- Closes off the top of a robot's mast, and holds the upper end of a pleated cover.
- Datum: mast axis. The mast is a 250 mm square steel tube with a 6 mm wall; the plate is welded on its end.
- Pleated cover: 270 mm wide, in front of the mast. Its end strip lies against an upright face 195 mm ahead of the axis, with M4 screws at y = ±85.
- Above: a 250 mm square cap on four M8 screws at (±102, ±102).
- A hand must reach into the mast from above, through at least 150 x 150 mm.
- Load: the cover's pull and its 1.4 kg.
- Powder dust; 120 a year.

One flat piece can be both lid frame and bracket, so it is laser-cut from S235 plate and welded to the mast.

It runs forward to 195 mm, and its own front edge is the face for the cover's end strip. That edge decides the thickness: in 10 mm plate, an M4 thread has 3 mm of steel above and below. The two threads are blind, 9 mm deep.

The plate is 270 mm wide, like the cover, so the pleats end under an edge of their own width. It stands 10 mm past the tube at the sides and 5 mm behind, which gives the outside weld a ledge.

The window is 170 mm square. It passes a hand and leaves a frame in which the four M8 threads sit inside the tube's walls, clear of the weld. The thickness gives them 10 mm of thread.

The model, in FreeCAD:

```python
"""Head plate."""

import FreeCAD as App
import Part
from FreeCAD import Vector


def corners(width, height, x=0, y=0):
    """The four corners of a rectangle about x, y."""
    return [(x + i * width / 2, y + j * height / 2) for i, j in ((-1, -1), (1, -1), (1, 1), (-1, 1))]


PITCH = {3: 0.5, 4: 0.7, 5: 0.8, 6: 1, 8: 1.25, 10: 1.5, 12: 1.75, 16: 2}
CORE = {3: 2.5, 4: 3.3, 5: 4.2, 6: 5, 8: 6.8, 10: 8.5, 12: 10.2, 16: 14}
WINDOW_R = 12
COLUMN = 250
HALF = COLUMN / 2
HEAD_T = 10
HEAD_WINDOW = 170
CAP_SCREWS = corners(204, 204)
LIFT_GUIDE = dict(w=28, h=26, waist=20.5, pitch=80, hole=9, sink=(14, 12), top=45, gap=6, block=60, long=97.4, steel=70, holes=corners(40, 40), m=8, deep=10)
RAIL_PAD = (35, 10, 5)
CARRIAGE_T = 24
CARRIAGE_REBATE = 9
BLOCK_X = HALF + RAIL_PAD[1] + LIFT_GUIDE["top"]
CARRIAGE_X = BLOCK_X - CARRIAGE_REBATE
FACE_X = CARRIAGE_X + CARRIAGE_T
BELLOWS_W = 270
CUFF_Y = (-85, 0, 85)


def rounded_plate(width, height, thickness, radius, x=0):
    """A plate on z = 0, centred on x, with rounded upright edges."""
    box = Part.makeBox(width, height, thickness, Vector(x - width / 2, -height / 2, 0))
    upright = [e for e in box.Edges if e.BoundBox.ZLength > thickness / 2]
    return box.makeFillet(radius, upright)


def holes(shape, points, direction, d, depth):
    return shape.cut([Part.makeCylinder(d / 2, depth, p, direction) for p in points])


def blind_threads(shape, points, direction, m, depth):
    shape = holes(shape, points, direction, m, depth)
    return holes(shape, points, direction, CORE[m], depth + 3 * PITCH[m])


CUFF_THREADS = [Vector(FACE_X, y, HEAD_T / 2) for y in CUFF_Y]

plate = rounded_plate(FACE_X + HALF + 5, BELLOWS_W, HEAD_T, 5, x=(FACE_X - HALF - 5) / 2)
plate = plate.cut(rounded_plate(HEAD_WINDOW, HEAD_WINDOW, HEAD_T, WINDOW_R))
plate = holes(plate, [Vector(x, y, HEAD_T) for x, y in CAP_SCREWS], Vector(0, 0, -1), 8, HEAD_T)
plate = blind_threads(plate, CUFF_THREADS[::2], Vector(-1, 0, 0), 4, 9)

result = plate
Part.show(result)
```
